A laser welding head has a glass window that catches spatter and is changed often. This part carries the window in and out of the head. Datum: the beam's axis, at the flat sealing face above the slot.

- Slot: 36 mm wide, 12 mm deep under the sealing face, closed 20 mm behind the beam with 6.5 mm corners. Its mouth is 34 mm in front of the beam.
- Sealing face: the underside of a plate 2 mm thick, whose front is flush with the slot's mouth. Over its last 3 mm the face rises by 1.1 mm, as a ramp for the seal, across the plate's whole width of 62 mm.
- Window 30 × 2 mm; silicone seal 2 mm high above it, 30.7 mm across, which must press on the sealing face.
- Beam about 18 mm across.
- Front: two M3 threads, 14 mm either side and 20 mm down. A thumb screw bears on the side, 12 mm behind the beam.
- An M4 knob to pull.
- Argon below at 0.1 bar; stray laser light.
- 400 pieces a year.

The window has to land at the right height each time, so pocket and tray are milled from one piece of 6061 and anodised dark.

The tray is 35.6 mm wide and 11.8 mm thick, which leaves 0.2 mm at each side and on top. Its rear corners have a 7 mm radius and clear the slot's.

The pocket is 30.2 mm across, and its floor lies 3.6 mm under the sealing face. Window and seal together are 4 mm high, so the seal is squeezed by 0.4 mm. The 24 mm hole below clears the beam and leaves a ledge of 3 mm for the glass.

A front plate, 50 × 29 × 5 mm, stands before the slot's mouth and takes the two M3 screws below it. It reaches 2 mm above the sealing face, to the top of the plate that carries that face. If it ended level with the tray, 0.2 mm under the face, the ramp would leave a slit 1.3 mm high across the slot, through which stray laser light could get straight out. The height alone does not cover the ramp, which is 62 mm wide: 6 mm of it stays open at either side of the front plate, and so do its ends. The sealing plate's designer is therefore asked to cut the ramp only as wide as the slot, 36 mm. The 30.7 mm seal still passes, and the front plate then overlaps the ramp by 7 mm at each side. Until the ramp is narrowed, light can still get out past the sides of the front plate. The knob's thread lies 7 mm down, in the solid metal in front of the pocket. Behind the front plate the tray narrows to 24 mm.

The model, in CadQuery:

```python
"""Window drawer."""

import math
import cadquery as cq

BLOCK_FRONT = 34
LAND_THICK = 2
LENS_D = 30
DRAWER_DEEP = 12
DRAWER_HALF, DRAWER_HEIGHT, DRAWER_FRONT, DRAWER_BORE, DRAWER_PLAY, WINDOW_SEAT = 25, 27, BLOCK_FRONT + 5, 24, 0.2, 3.6
DRAWER_SIDE = [(-19.5, 17.8), (16, 17.8), (26, 12), (BLOCK_FRONT, 12), (BLOCK_FRONT, DRAWER_HALF), (DRAWER_FRONT, DRAWER_HALF)]
DRAWER = [(x, -y) for x, y in DRAWER_SIDE] + DRAWER_SIDE[::-1]
DRAWER_BOLTS = [(-14, -20), (14, -20)]
BOLT_CLEARANCE = 3.4  # M3
DRAWER_KNOB = (DRAWER_FRONT, 0, -7)
KNOB_SIZE, KNOB_CORE, KNOB_THREAD, KNOB_DRILLED = 4, 3.3, 10, 12  # M4

drawer = (
    cq.Workplane("XY", origin=(0, 0, -DRAWER_DEEP))
    .polyline(DRAWER).close()
    .extrude(DRAWER_DEEP - DRAWER_PLAY)
    .edges("|Z and <X").fillet(7)
    .edges("|Z")
    .edges(cq.selectors.BoxSelector((25.5, -12.5, -DRAWER_DEEP), (26.5, 12.5, 0)))
    .fillet(6)
    .edges("|Z")
    .edges(cq.selectors.BoxSelector((BLOCK_FRONT - 0.5, -12.5, -DRAWER_DEEP), (BLOCK_FRONT + 0.5, 12.5, 0)))
    .fillet(5.5)
)

# covers the seal's ramp across the slot, not yet at its sides, against stray laser light
front = (
    cq.Workplane("XY", origin=(BLOCK_FRONT, 0, -DRAWER_HEIGHT))
    .box(DRAWER_FRONT - BLOCK_FRONT, 2 * DRAWER_HALF, DRAWER_HEIGHT + LAND_THICK, centered=(False, True, False))
)
drawer = drawer.union(front)

drawer = drawer.cut(cq.Workplane("XY").circle(DRAWER_BORE / 2).extrude(-DRAWER_DEEP))
drawer = drawer.cut(cq.Workplane("XY").circle((LENS_D + 0.2) / 2).extrude(-WINDOW_SEAT))

# Clearance holes in the clamped piece
drawer = drawer.cut(
    cq.Workplane("YZ", origin=(BLOCK_FRONT, 0, 0))
    .pushPoints(DRAWER_BOLTS)
    .circle(BOLT_CLEARANCE / 2)
    .extrude(DRAWER_FRONT - BLOCK_FRONT)
)

knob_hole = (
    cq.Workplane("XY", origin=DRAWER_KNOB)
    .polyline([
        (0, 0),
        (0, KNOB_SIZE / 2),
        (-KNOB_THREAD, KNOB_SIZE / 2),
        (-KNOB_THREAD, KNOB_CORE / 2),
        (-KNOB_DRILLED, KNOB_CORE / 2),
        (-KNOB_DRILLED - KNOB_CORE / 2 * math.tan(math.radians(20)), 0),
    ])
    .close()
    .revolve(360, (0, 0, 0), (1, 0, 0))
)
drawer = drawer.cut(knob_hole)

result = drawer
```
